Behind a slot in the robot's tail skirt hangs a small safety scanner, head down. Your part holds it and closes off the space behind the slot, so that nobody's fingers or stray reflections get in. One per robot, 300 a year.

Zero is the scanner's axis at the height of four M5 pillars, with x pointing out of the tail. The pillars are at x = −28 and 8, y = ±126. The scanner's 80 x 80 mm case has its back at x = −40. In that face are M5 threads, 44 apart in width and 30 in height, about a point 61 mm up, with two 14 mm sockets between them at y = ±9. Its cap ends 4 mm up and it scans at 23. The skirt's inner face is at x = 40, its outer face at 44, and the slot is 270 mm wide. The shell above is at 91 mm. Keep 140° of view.

The part is a mount and a screen at once, so it becomes an open-fronted tray folded from one sheet: 3 mm 5052-H32, which folds well, laser-cut and powder coated matt black against reflections.

The floor lies on the pillars and has to pass under the scanner's cap; at 3 mm it leaves 1 mm. The scanner bolts to the back wall through four 5.5 mm holes, and a 36 x 18 mm window lets both plugs through with 2 mm around them.

The side walls stand 280 mm apart inside and end at x = 38, 2 mm behind the skirt. Seen from the axis, their front edges are at atan(140 / 38) = 75°, while the slot's ends are at 72°. The slot therefore sets the view, 144° in all. The walls are 87 mm high and stop 4 mm below the shell. The back corners are left open, so that the folds do not run into each other.

The part in CadQuery (millimetres):

```python
"""Tail scanner tray."""

import cadquery as cq

LOW_PLANE = 128
LOW_W = 80
LOW_CASE_H = 50
LOW_WINDOW_H = 26
LOW_SCREWS = (44, 30)
LOW_PLUG_WINDOW = (36, 18)
LOW_CASE_Z = LOW_PLANE + (LOW_WINDOW_H + LOW_CASE_H) / 2  # its middle
NICHE_W, NICHE_H, NICHE_WALL_END = 280, 87, 38  # the last: ahead of the scanner's axis
PILLAR_H, PILLAR_X, PILLAR_Y = 75, (-28, 8), 126
CLEARANCE = 25
PLATE = 5
FLOOR = CLEARANCE + PLATE
SHEET = 3
CLEAR = {3: 3.4, 4: 4.5, 5: 5.5, 6: 6.6, 8: 9, 10: 11}
SIDES = (1, -1)


def grid(dx, dy, x=0, y=0):
    return [(x + i * dx / 2, y + j * dy / 2) for i in SIDES for j in SIDES]


PILLARS = [(x, s * PILLAR_Y) for x in PILLAR_X for s in SIDES]  # from a low scanner's axis


def niche_cutouts():
    """In the tray's back wall, about the middle of the scanner's case."""
    return (
        cq.Sketch()
        .rect(*LOW_PLUG_WINDOW)
        .vertices()
        .fillet(4)
        .reset()
        .push(grid(*LOW_SCREWS))
        .circle(CLEAR[5] / 2)
        .reset()
    )


start = 2 * SHEET - LOW_W / 2
length = NICHE_WALL_END - start
back_w = NICHE_W - 4 * SHEET
corner = (False, True, False)

# floor and side walls
sides = (
    cq.Workplane("XY", origin=(start, 0, 0))
    .box(length, NICHE_W + 2 * SHEET, NICHE_H, centered=corner)
    .edges("|X and <Z")
    .fillet(2 * SHEET)
    .cut(
        cq.Workplane("XY", origin=(start, 0, SHEET))
        .box(length, NICHE_W, NICHE_H, centered=corner)
        .edges("|X and <Z")
        .fillet(SHEET)
    )
)

# floor and back wall
back = (
    cq.Workplane("XY", origin=(-LOW_W / 2 - SHEET, 0, 0))
    .box(LOW_W / 2 + SHEET, back_w, NICHE_H, centered=corner)
    .edges("|Y and <Z and <X")
    .fillet(2 * SHEET)
    .cut(
        cq.Workplane("XY", origin=(-LOW_W / 2, 0, SHEET))
        .box(LOW_W, NICHE_W, NICHE_H, centered=corner)
        .edges("|Y and <Z and <X")
        .fillet(SHEET)
    )
)

cutouts = (
    cq.Workplane("YZ", origin=(-LOW_W / 2, 0, LOW_CASE_Z - FLOOR - PILLAR_H))
    .placeSketch(niche_cutouts())
    .extrude(-SHEET)
)
pillar_holes = cq.Workplane("XY").pushPoints(PILLARS).circle(CLEAR[5] / 2).extrude(SHEET)

result = sides.union(back).cut(cutouts).cut(pillar_holes)
```
